The nose leg of a small aircraft is steered by a rod that pushes on a flat arm round the leg's tube. The rod runs fore and aft, just below the arm, so it also tries to tip the arm. A brace has to keep arm and tube square.

- Tube: steel, 50 mm outside, upright.
- Arm: weldable steel plate, 6 mm thick, level. A tail on it reaches 81 mm aft of the tube's axis and narrows to 18 mm. The arm is welded to the tube from below, since a bush's flange runs 0.2 mm above it.
- The rod's line lies 6 mm below the arm's underside and 65 mm to one side of the tube's axis. Its peak push is 985 N.
- Below the arm, 153 mm of tube is free. A rubber wiper begins there.
- Mud and stones from the wheel.
- 12 a year.

The rod tips the arm in the fore-and-aft plane, so the brace is a plate standing in that plane behind the tube, in the corner under the arm's tail. The tipping moment is small, 985 N × 9 mm to the middle of the arm, or 9 N·m. Stiffness and weld length matter more than stress.

I cut it from 6 mm S355, the same thickness as the arm, which welds to both neighbours without preheating. It runs 54 mm along the tail, just short of its end, and 150 mm down the tube, stopping 3 mm above the wiper.

The free edge keeps nearly full width for the first 62 mm and then tapers to 10 mm at the bottom. The stiffness therefore fades out along the tube and doesn't end in a step. A 12 mm radius takes the corner off the free edge. It is one flat laser-cut piece with no bends or holes.

The inner corner is cut off by 8 mm at 45 degrees, to pass the weld between arm and tube. With a sharp corner the plate wouldn't seat: a 4 mm bead there would hold it 4 mm off the tube or off the arm. The cut clears that bead by 2.8 mm, a gap that the plate's own welds close against mud. It leaves 46 mm of edge to weld along the arm and 142 mm along the tube.

The model, in FreeCAD:

```python
"""Gusset. x = 0 is the back of the tube, 25 mm aft of its axis, and z = 0 is the arm's underside; x points forward and z up."""

import FreeCAD as App
import Part
from FreeCAD import Vector

GUSSET_THICK = 6
GUSSET_CUT = 8  # off the inner corner, which passes the weld between arm and tube


def make_gusset():
    points = [(-GUSSET_CUT, 0), (-54, 0), (-48, -62), (-10, -150), (0, -150), (0, -GUSSET_CUT)]
    corners = [Vector(x, -GUSSET_THICK / 2, z) for x, z in points]
    outline = Part.Face(Part.makePolygon(corners + corners[:1]))
    gusset = outline.extrude(Vector(0, GUSSET_THICK, 0))
    bend = [e for e in gusset.Edges if e.CenterOfMass.distanceToPoint(Vector(-48, 0, -62)) < 0.01]
    return gusset.makeFillet(12, bend)


result = make_gusset()
Part.show(result)
```
